The white lower part of a cat-faced serving robot's head covers the neck and cheeks and runs back as a narrow band round the canopy. From the floor and the turning axis, −y forward, it starts on a body shell of 267 mm radius that ends at z 1,000. A black cap meets it above, along a seam that begins at z 1,060 in front and runs back at about z 1,250; three tongues a side reach down from the cap behind the band. A liner closes it from behind and below, along a line that climbs from y −223 at the neck's foot to about z 1,236, and runs on at that height to the tail near y 178. A neck camera at (0, −258, 1,052) looks 30 degrees down through a dark cup, 115 × 23 mm, centred at z 1,044. Screws can reach it from inside at (±104, −230, 1,038). People touch it, but the cap takes their weight. Build rate: 8,000 a year.

The band is the hard part: it is only about 15 mm high, yet it runs the length of the canopy. In a mould the plastic must flow along it, so the wall is 4.2 mm thick.

One white ABS moulding makes neck, cheeks and band, with no joint across the visible front. It is pulled along the face's normal, 40 degrees above level. The camera's slot then needs no slide, since the two mould halves shut on each other through it. The slot's sides taper, and leave 0.1 mm round the cup.

Two bosses inside the neck take tapping screws. The band needs none of its own, as the cap's tongues keep it from bending inward. Gaps of 0.4 mm to the body shell and to the cap, widening to 0.57 mm where the cap's seam climbs beside the face, allow for shrinkage and read as even seams. The gate sits on a small flat at the tail, out of sight from the front.

The model, in CadQuery:

```python
"""Head shell. White: neck, cheeks and the band round the canopy.

The finished piece lies in the plane of the face, which leans back 40 degrees: x across, u (its y) up the face, w (its z) out of it.
Its origin is at (0, -218, 1155) from the turning axis and the floor. Points marked y, z; x, z; or x, y are still measured from those."""

import math
import cadquery as cq

SIDES = (1, -1)
WALL, BAND_WALL = 3, 4.2  # all covers; the head shell, whose band is long and narrow
DRAFT = 1
SEAM = 0.4  # gap between covers
BOSS_D, PILOT_D = 8.6, 3.3  # for 4.2 tapping screws
BODY_R = 267
NECK_Z = 1000
FACE_Y, FACE_Z, FACE_TILT = -218, 1155, 40
SIN, COS = math.sin(math.radians(FACE_TILT)), math.cos(math.radians(FACE_TILT))
HEAD = cq.Location(cq.Plane((0, FACE_Y, FACE_Z), (1, 0, 0), (0, -COS, SIN)))
LEVEL = HEAD.inverse
CHIN_Y, CHIN_R, CROWN_Z, TAIL_Y, CANOPY_Z = -277, 460, 1264, 178, 1236
EAR_X, EAR_Y, EAR_Z = 137, -97, 1302  # where the ear's three slopes would meet
BAND_FOOT = [(-225, 985), (-223, NECK_Z), (-216, 1040), (-202, 1086), (-181, 1130), (-159, 1165), (-132, 1194), (-102, 1216), (-64, 1231), (-20, 1236), (40, 1236), (120, CANOPY_Z), (220, CANOPY_Z)]  # y, z
BAND_TOP = [(-238, 1114), (-211, 1146), (-180, 1183), (-150, 1216), (-120, 1237), (-80, 1250), (-30, 1254), (30, 1253), (90, 1250), (150, 1247), (220, 1244)]
TAIL_LAND = [(88, 122), (76, 134), (45, 143), (0, 147)]  # x, y: where the band's ledge under the cap ends
CHIN_SEAM = [(0, 1060), (50, 1062), (82, 1067), (108, 1079), (127, 1097), (141, 1116), (165, 1160)]  # x, z
FAN_Y, FAN_Z, FAN_STEP = -20, 990, 4.3  # the head's sections fan out from here
SLOT = (115, 23)
SLOT_Z = 1044
SHELL_GATE = (316.3, -251)
NECK_SCREWS = [(s * 104, -97, -66) for s in SIDES]  # x, u, w of the seat


def tan(degrees):
    return math.tan(math.radians(degrees))


def peg(point, d, length, draft):
    """A cone that is d across at the point and narrows upwards."""
    return cq.Solid.makeCone(d / 2, d / 2 - length * tan(draft), length, cq.Vector(point))


def across(wire, plane, a, b):
    """The outline, drawn on the plane, drawn out from a to b along its normal."""
    plane = cq.Workplane(plane).workplane(offset=a).plane
    return cq.Solid.extrudeLinear(wire.moved(cq.Location(plane)), [], plane.zDir * (b - a))


def mirrored(rows):
    """Points (x, z) of the right half, up to the middle, and on down the left."""
    return [*rows, *((-x, z) for x, z in rows[::-1] if x)]


def closed(curve, *corners, parts):
    """The outline of a spline through the curve's points, in equal lengths, and straight lines on through the corners."""
    spline = cq.Edge.makeSpline([cq.Vector(p) for p in curve])
    ends = [spline.paramAt(k / parts) for k in range(parts + 1)]
    lengths = [spline.trim(a, b) for a, b in zip(ends, ends[1:])]
    points = [lengths[-1].endPoint(), *(cq.Vector(p) for p in corners), lengths[0].startPoint()]
    return cq.Wire.assembleEdges([*lengths, *(cq.Edge.makeLine(a, b) for a, b in zip(points, points[1:]))])


def blend(a, b, k):
    """The edge between two faces, rounded over about k."""
    return max(a, b) + max(1 - abs(a - b) / k, 0) ** 3 * k / 6


def ease(v, a, b):
    t = min(max((v - a) / (b - a), 0), 1)
    return t * t * (3 - 2 * t)


def head_form(x, y, z):
    """How far a point lies outside the head: chin, face, crown, ears, tail and flanks, blended."""
    x, u, w = abs(x), (y - FACE_Y) * SIN + (z - FACE_Z) * COS, (z - FACE_Z) * SIN - (y - FACE_Y) * COS
    jowl = ease(z, NECK_Z, 1095)
    r = 1 / ((1 - jowl) / BODY_R + jowl / CHIN_R)
    chin = math.hypot(x, y + BODY_R - jowl * (CHIN_Y + BODY_R) - r) - r
    face = w + 1 + max(u - 110, 0) ** 2 / 1100
    crown = z - CROWN_Z + (y + 30) ** 2 / 2400 + x * x / 6600
    ear = blend((z - EAR_Z + 0.58 * (EAR_X - x)) * 0.87, (z - EAR_Z + 0.62 * (y - EAR_Y)) * 0.85, 24)
    top = blend(face, -blend(-crown, -ear, 18), 40 - 20 * ease(x, 70, 130))
    tail = (z - CANOPY_Z) * 0.81 + (y - TAIL_Y + x * x / 440 + (x / 52) ** 4) * 0.58
    cheek = blend(x - 160 + 0.12 * (w + 45) - 0.09 * (u + 30), (x - 149 + 0.26 * (w + 8)) * 0.97, 12)
    cheek = blend(cheek, x - 154 + 0.03 * (w + 60) - 0.095 * (u + 50), 10)
    flank = blend(cheek, (x - 157 + max(y + 110, 0) ** 2 / 2300 + 0.3 * (z - CANOPY_Z)) * 0.96, 12)
    return blend(blend(blend(top, chin, 10), tail, 12), flank, 14 + 22 * ease(z, NECK_Z, 1050) * ease(w, -8, -35) * ease(y, -150, -200))


def station(y, z):
    """Where a point lies along the head (degrees round the fan, then on along the canopy), and how far out."""
    if y > FAN_Y:
        return 90 + (y - FAN_Y) / FAN_STEP, z - FAN_Z
    return math.degrees(math.atan2(z - FAN_Z, FAN_Y - y)), math.hypot(y - FAN_Y, z - FAN_Z)


def spot(s, out):
    a = math.radians(min(s, 90))
    return FAN_Y - out * math.cos(a) + max(s - 90, 0) * FAN_STEP, FAN_Z + out * math.sin(a)


def side_line(points):
    """How far out a line of the side view lies at each station."""
    curve = cq.Edge.makeSpline([cq.Vector(p) for p in points])
    ss, outs = zip(*(station(p.x, p.y) for p in curve.positions([k / 500 for k in range(501)])))

    def out(s):
        k = min(max(sum(v <= s for v in ss), 1), len(ss) - 1)
        return outs[k - 1] + (outs[k] - outs[k - 1]) * (s - ss[k - 1]) / (ss[k] - ss[k - 1])
    return out


band_foot = side_line(BAND_FOOT)


def section(form, inset, s, base, way, count):
    """Points on the form's outline at station s, from one side of the base line to the other, closer where it turns."""
    def gap(x, h):
        p = (x, *spot(s, base + way * h))
        f = form(*p)
        return f + inset * math.hypot(*(form(*(v + 0.1 * (i == k) for i, v in enumerate(p))) - f for k in range(3))) / 0.1 if inset else f

    def reach(a, b):
        lo, hi = 0, 1.4
        for _ in range(15):
            lo, hi = ((lo + hi) / 2, hi) if gap(a * (lo + hi) / 2, b * (lo + hi) / 2) < 0 else (lo, (lo + hi) / 2)
        return a * lo, b * lo

    wide, high = reach(150, 0)[0], reach(0, 100)[1]
    fine = [reach(wide * math.cos(a), high * 1.5 * math.sin(a)) for a in (k * math.pi / 120 for k in range(61))]
    run = [0]
    for p, q in zip(fine, fine[1:]):
        run.append(run[-1] + math.dist(p, q) * (1 + 3 * ease(p[0] / wide, 0.6, 0.85)))
    half = []
    for k in range(count):
        goal = run[-1] * k / count
        i = sum(v <= goal for v in run) - 1
        t = (goal - run[i]) / (run[i + 1] - run[i])
        half.append(reach(*(p + (q - p) * t for p, q in zip(fine[i], fine[i + 1]))))
    return [cq.Vector(x, *spot(s, base + way * h)) for x, h in mirrored([*half, (0, high)])]


def lofted(sections):
    wires = [
        cq.Wire.assembleEdges([cq.Edge.makeSpline(p, parameters=[float(k) for k in range(len(p))]), cq.Edge.makeLine(p[-1], p[0])])
        for p in sections
    ]
    return cq.Solid.makeLoft(wires).moved(LEVEL)


def head_body(inset=0):
    stations = [-1 - inset / 3 + (139 + inset / 3) * k / 90 for k in range(91)]
    base = lambda s: band_foot(s) - 8 - 2 * inset - 12 * ease(s, 120, 140)
    return lofted([section(head_form, inset, s, base(s), 1, 26) for s in stations])


def sideways(wire):
    """An outline in the side view (y, z), drawn right through the head."""
    return across(wire, "YZ", -200, 200).moved(LEVEL)


def cap_zone(gap):
    """What lies on the black side of the seam round the cap."""
    side = [(y + gap, z - gap) for y, z in BAND_TOP]
    chin = [(x + gap * x / 165, z - gap) for x, z in CHIN_SEAM[::-1]]
    front = across(closed(mirrored(chin), (-170, 1330), (170, 1330), parts=5), "XZ", -230, 310).moved(LEVEL)
    return sideways(closed(side, (220, 1320), (-300, 1320), (-300, 1040), (side[0][0] - 12, 1040), parts=9)).intersect(front)


def slot_plug(grow, y0, y1):
    def shape(i):
        return (
            cq.Sketch()
            .rect(SLOT[0] + 2 * (grow - i), SLOT[1] + 2 * (grow - i))
            .vertices()
            .fillet(SLOT[1] / 2 - 0.5 + grow - i)
        )

    inner = shape((y1 - y0) * tan(5)).moved(cq.Location((0, 0, y0 - y1)))
    plug = cq.Workplane("XZ", origin=(0, y0, SLOT_Z)).placeSketch(shape(0), inner).loft(ruled=True)
    return plug.val().moved(LEVEL)


above_band_foot = sideways(closed(BAND_FOOT, (220, 1320), (-300, 1320), (-300, 985), parts=11))
neck_gap = cq.Solid.makeBox(400, 100, NECK_Z + SEAM - 970, cq.Vector(-200, -300, 970)).moved(LEVEL)
x = TAIL_LAND[0][0]
tail_opening = across(closed(mirrored(TAIL_LAND), (-x, 60), (x, 60), parts=3), "XY", CANOPY_Z, CROWN_Z).moved(LEVEL)

shell = (
    cq.Workplane(obj=head_body())
    .intersect(above_band_foot)
    .cut(head_body(BAND_WALL))
    .cut(neck_gap)
    .cut(cap_zone(SEAM))
    .cut(tail_opening)
)

# The bosses stand on a steep wall: they end within it, and the ends of their cores follow it.
within_wall = head_body(WALL)
core_end = within_wall.moved(cq.Location((0, 0, 0.5)))
for seat in NECK_SCREWS:
    shell = shell.union(peg(seat, BOSS_D, 50, -0.6).intersect(within_wall))
for seat in NECK_SCREWS:
    shell = shell.cut(peg(seat, PILOT_D, 50, 0.6).intersect(core_end))

shell = shell.cut(slot_plug(0.1, -276, -258))

gate_flat = cq.Plane((0, *SHELL_GATE), (1, 0, 0), (0, 1, tan(DRAFT)))
shell = shell.cut(cq.Workplane(gate_flat).rect(400, 400).extrude(50))

result = shell
```
